- Closes the ballast pocket in the belly of an underwater camera drone and carries an accessory below it.
- Datum: middle of the pocket, level with the ends of its four posts; x across, y along, z up.
- Pocket: round-ended, 48.6 x 94.6 mm at z = 0, opening slightly downward; its roof is at z = +8.1.
- Posts: 7.6 mm across, threaded M3, at x = ±15.7 and at y = ±30.
- Ballast up to 230 g lies on the cover. It leaves a 14 mm circle free in the middle.
- The belly's skin, which the cover continues, lies at about z = -4.7 in the middle and -2 at the rear tip.
- Accessory: 0.3 kg, 6 N with a jerk, on a 1/4-20 screw reaching up to 7 mm in at the centre, with a flat foot up to 22 mm wide.
- Sea water on both sides; 4,000 a year.

The cover must hold a tripod thread that is tightened again and again, which bare plastic would not survive. I mould PC-ABS over a blind stainless insert. Its 8 mm hexagon stops it turning and a waist stops it pulling out. The insert is 9 mm long, more than the cover's thickness, so a 13 mm boss rises into the free circle and ends 0.3 mm below the pocket's roof.

Outside, a flat 22.6 mm seat is sunk about 1 mm into the curved skin, so the accessory stands square. A foot of the full 22 mm has 0.3 mm of play all round; in a 22 mm seat it would have none, and could jam or stand on the rim. The inner face is flat and rests on the posts. Four wells take M3 button heads and leave 1.6 mm of plastic under each, ample for about 11 N of accessory and ballast, both with a jerk. The outline is 48 x 94 mm, which leaves roughly 0.3 mm all round at the posts' level. The mould parts on the hidden inner face, and the sprue sits on the boss, out of sight.

CAD program (FreeCAD, mm):

```python
"""Belly cover, in the vehicle's coordinates: y runs aft, z up from the shell's seam. The brief's datum lies at (0, 170, -55.2)."""

import math
import FreeCAD as App
import Part
from FreeCAD import Vector

SEAM = 60  # above the floor
DRAFT = 1
BODY = [(-7, 0, 0, 0), (6, 45, 23.5, 0), (20, 62, 33.2, 0), (50, 82, 45.3, 0.5), (100, 100, 54.8, 2), (155, 107.5, 57.7, 2.3), (220, 105.5, 54.9, 2.1), (280, 94, 47.7, 0.5), (325, 77, 34.5, 0), (352, 54, 21.5, 0), (369, 0, 0, 0)]
PANEL = (0.33, 0.38)  # the panel's edge falls between these shares of the half width
BELLY_Y = 170
BELLY = (48, 94)
BELLY_SCREWS = (15.7, 30)
BELLY_FLOOR = -47.1
BELLY_BACK = -55.2
MOUNT_SEAT, MOUNT_BOSS = (22.6, -58.9), 13  # the payload's flat seat, 0.3 clear of a 22 mm foot all round, and its level
MOUNT_INSERT = (8, 9)
MOUNT_WAIST = (7.6, 2)


def sind(a):
    return math.sin(math.radians(a))


def cosd(a):
    return math.cos(math.radians(a))


def tand(a):
    return math.tan(math.radians(a))


def rod(d, z0, z1, draft):
    """A round of diameter d at z0, which grows by its draft toward z1."""
    height = abs(z1 - z0)
    return Part.makeCone(d / 2, d / 2 + height * tand(draft), height, Vector(0, BELLY_Y, z0), Vector(0, 0, z1 - z0))


def faired(rows, column, y, power=2):
    """A row's size at y, on a fair curve; squares are faired so that the ends close round."""
    ys, values = [r[0] for r in rows], [r[column] ** power for r in rows]
    k = min(max(sum(v <= y for v in ys) - 1, 0), len(ys) - 2)

    def slope(i):
        j = min(max(i, 1), len(ys) - 2)
        before, after = ((values[n + 1] - values[n]) / (ys[n + 1] - ys[n]) for n in (j - 1, j))
        return before + (after - before) * (2 * ys[i] - ys[j - 1] - ys[j]) / (ys[j + 1] - ys[j - 1])

    h = ys[k + 1] - ys[k]
    t = (y - ys[k]) / h
    value = (1 - t) ** 2 * ((1 + 2 * t) * values[k] + t * h * slope(k)) + t * t * ((3 - 2 * t) * values[k + 1] - (1 - t) * h * slope(k + 1))
    return max(value, 0) ** (1 / power)


def stations(first, last, count):
    """Places for a loft's sections, closer toward its round ends."""
    return [(first + last) / 2 - (last - first) / 2 * cosd(12 + 156 * k / (count - 1)) / cosd(12) for k in range(count)]


def ring(points, angles):
    curve = Part.BSplineCurve()
    curve.interpolate(Points=points, PeriodicFlag=True, Parameters=[float(a) for a in [*angles, angles[0] + 360]])
    return Part.Wire([curve.toShape()])


def body_section(y):
    """Half width and half depth."""
    return [faired(BODY, column, y) for column in (1, 2)]


def panel(y, share):
    t = min(max((PANEL[1] - abs(share)) / (PANEL[1] - PANEL[0]), 0), 1)
    return faired(BODY, 3, y, 1) * t * t * (3 - 2 * t)


def body():
    quarter = [8, 14.5, 18, 19.5, 20.8, 22.1, 23.6, 27, 36, 52, 71]
    half = [0, *quarter, 90, *(180 - a for a in reversed(quarter))]
    angles = [*half, *(180 + a for a in half)]
    sections = []
    for y in stations(BODY[0][0] + 3, BODY[-1][0] - 0.4, 22):
        wide, deep = body_section(y)
        sections.append(ring([Vector(wide * sind(a), y, (deep + panel(y, sind(a))) * cosd(a)) for a in angles], angles))
    return Part.makeLoft(sections, True, False, False, 8)


def well(x, y, seat, top, screw=2.9):
    """The recess in which a screw's head sits, from below, and the hole above it."""
    head, hole = screw + 0.2, screw / 2 + 0.2
    recess = Part.makeCone(head + 40 * tand(0.5), head, 40, Vector(x, y, seat - 40))
    return recess.fuse(Part.makeCylinder(hole, top + 1 - seat, Vector(x, y, seat)))


def oval(z0, z1, draft):
    """The belly cover's outline at z0; it grows by its draft toward z1, which lies below."""
    r0 = BELLY[0] / 2
    r1 = r0 + (z0 - z1) * tand(draft)
    reach = (BELLY[1] - BELLY[0]) / 2
    y = BELLY_Y - reach
    profile = Part.makePolygon([Vector(-r0, y, z0), Vector(r0, y, z0), Vector(r1, y, z1), Vector(-r1, y, z1), Vector(-r0, y, z0)])
    middle = Part.Face(profile).extrude(Vector(0, 2 * reach, 0))
    aft = Part.makeCone(r1, r0, z0 - z1, Vector(0, BELLY_Y + reach, z1), Vector(0, 0, 1), 180)
    fore = aft.mirror(Vector(0, BELLY_Y, 0), Vector(0, 1, 0))
    return middle.multiFuse([aft, fore]).removeSplitter()


def belly_screws():
    return [(BELLY_SCREWS[0] * cosd(a), BELLY_Y + BELLY_SCREWS[1] * sind(a)) for a in range(0, 360, 90)]


BELLY_SEAT = BELLY_BACK - 1.6  # under the heads of the cover's screws
MOUNT_TOP = BELLY_FLOOR - 0.3


def mount_blank():
    """The insert's outside: its hexagon holds it against turning, its waist against pulling."""
    (flats, length), (waist, wide) = MOUNT_INSERT, MOUNT_WAIST
    corner = flats / 2 / cosd(30)
    points = [Vector(corner * cosd(a), BELLY_Y + corner * sind(a), MOUNT_SEAT[1]) for a in range(0, 360, 60)]
    hexagon = Part.Face(Part.makePolygon([*points, points[0]])).extrude(Vector(0, 0, length))
    return hexagon.cut(washer(waist, 2 * flats, wide, MOUNT_SEAT[1] + (length - wide) / 2))


def washer(bore, d, t, z):
    base = Vector(0, BELLY_Y, z)
    return Part.makeCylinder(d / 2, t, base).cut(Part.makeCylinder(bore / 2, t, base))


part = oval(BELLY_BACK, -SEAM - 2, -DRAFT)
part = part.common(body())
part = part.fuse(rod(MOUNT_BOSS, MOUNT_TOP, BELLY_BACK, DRAFT)).removeSplitter()
part = part.cut(rod(MOUNT_SEAT[0], MOUNT_SEAT[1], MOUNT_SEAT[1] - 4, DRAFT))
part = part.cut(mount_blank())
for x, y in belly_screws():
    part = part.cut(well(x, y, BELLY_SEAT, BELLY_BACK, 3))

result = part
Part.show(result)
```
